This is the front cross member of a welded frame that hangs in a theatre roof and carries a rope winch. Take its middle and its top face as datum.

- The frame is 1,080 mm wide here, including a 3 mm cap on each end of the member.
- Two side members, 50 mm wide and 100 mm deep, meet its back 515 mm each side of the middle, tops level.
- The winch's feet stand on top. They are held by eight threaded sleeves, 16 mm in diameter and 20 mm long, set flush at 160, 197, 478 and 515 mm each side.
- Half the winch's 160 kg rests here. A brake stop adds up to 1.4 kN; assume it all comes at the inner feet.
- Twelve a year, painted with the frame.

Between the side members this is a beam with two loads. Weight and braking make 2.2 kN, or 1.1 kN at each inner pair of feet, about 337 mm from the supports: 0.37 kN m. A 100 x 50 x 3 hollow section in S235 stands on edge, level with its neighbours, and sees about 20 MPa at the sleeve holes. Stiffness and an easy weld matter more than strength here.

The tube is sawn to 1,074 mm, which leaves room for the caps. Eight 16.25 mm holes go through the top wall only, so the sleeves drop in and are welded from above. Since the caps close the tube, a 5 mm hole lets hot air out during welding.

The model, in build123d:

```python
"""Front tube.

It lies along z from one end, so its middle is at z = 537; y points up from the section's centre, and the top face is at y = 50.
"""

import math
from build123d import *

SIDES = (-1, 1)
Y = Vector(0, 1, 0)
UP = (Align.CENTER, Align.CENTER, Align.MIN)
PITCH = {3: 0.5, 4: 0.7, 6: 1.0, 8: 1.25, 10: 1.5, 12: 1.75, 16: 2.0}  # metric coarse threads


def hole(at, along, d, depth, ream=False):
    """A drilled or reamed hole that runs out into the open."""
    return dict(at=tuple(at), along=tuple(along), d=d, depth=depth, ream=ream)


def drill(holes):
    """Cuts these holes into the part that is being built."""
    for h in holes:
        with Locations(Plane(h["at"], z_dir=h["along"])):
            Cylinder(h["d"] / 2, h["depth"], align=UP, mode=Mode.SUBTRACT)
        if h.get("blind"):
            core, deep = (h["tap"] - PITCH[h["tap"]]) / 2, h["depth"] + 3 * PITCH[h["tap"]]
            with Locations(Plane(h["at"], z_dir=h["along"])):
                Cylinder(core, deep, align=UP, mode=Mode.SUBTRACT)
            with Locations(Plane(h["at"], z_dir=h["along"]).offset(deep)):
                Cone(core, 0, core * math.tan(math.radians(31)), align=UP, mode=Mode.SUBTRACT)


FRAME_W, FRAME_L = 1080, 1620
TUBE, POST_TUBE, FLAG_TUBE = (50, 100, 3, 6), (45, 75, 3, 6), (50, 50, 3, 6)  # width, depth, wall, corner radius
TUBE_W, TUBE_H = TUBE[:2]
CAP_T, VENT_D, VENT_AT = 3, 5, 100  # closed tubes are vented for welding
SIDE_X = (FRAME_W - TUBE_W) / 2
SPINE_X = 150
UPRIGHT_YS = (450, 860)
UPRIGHT_TOP = 500
SLEEVE_D = 16
DRUM_Y = 195
INNER_X = 135
FOOT_BOLTS = (25, 62)
FOOT_Y = 170
BUFFER_STROKE = 200
BRAKING = 1300
FLAG_L = BRAKING + BUFFER_STROKE + 50
HEAD = (640, 180, 100)
TRACTOR_Z = 470
TRACTOR_L = 2000
CRADLE_POST_TOP = 835
FOOT_XS = [s * x for s in SIDES for b in FOOT_BOLTS for x in (FRAME_W / 2 - b, INNER_X + b)]
END_L, CROSS_L = FRAME_W - 2 * CAP_T, FRAME_W - 2 * TUBE_W
SPINE_Y = DRUM_Y + FOOT_Y + TUBE_W / 2
CUTS = {
    "front tube": (TUBE, END_L, [END_L / 2 + x for x in FOOT_XS]),
    "rear tube": (TUBE, END_L, []),
    "side tube": (TUBE, FRAME_L - 2 * TUBE_W, [DRUM_Y + FOOT_Y - TUBE_W]),
    "cross tube": (TUBE, CROSS_L, [CROSS_L / 2 + x for x in FOOT_XS if abs(x) < CROSS_L / 2]),
    "spine": (TUBE, FRAME_L - TUBE_W - SPINE_Y, []),
    "short tie": (TUBE, SIDE_X - SPINE_X - TUBE_W, []),
    "upright": (POST_TUBE, UPRIGHT_TOP - TUBE_H - CAP_T, []),
    "brace": (POST_TUBE, UPRIGHT_YS[1] - UPRIGHT_YS[0] - POST_TUBE[1], []),
    "side rail": (TUBE, TRACTOR_L, []),
    "rail tie": (POST_TUBE, HEAD[0] - 2 * TUBE_W, []),
    "cradle post": (POST_TUBE, CRADLE_POST_TOP - CAP_T - TRACTOR_Z - POST_TUBE[0], []),
    "flag": (FLAG_TUBE, FLAG_L, []),
}


def tube_holes(name):
    (w, h, wall, r), length, sleeves = CUTS[name]
    return [hole((0, h / 2, z), -Y, SLEEVE_D + 0.25, wall) for z in sleeves] + [hole((0, h / 2, VENT_AT), -Y, VENT_D, wall)] * (name != "flag")


name = "front tube"

(w, h, wall, r), length, _ = CUTS[name]
with BuildPart() as tube:
    with BuildSketch():
        RectangleRounded(w, h, r)
        RectangleRounded(w - 2 * wall, h - 2 * wall, r - wall, mode=Mode.SUBTRACT)
    extrude(amount=length)
    drill(tube_holes(name))

result = tube.part
```
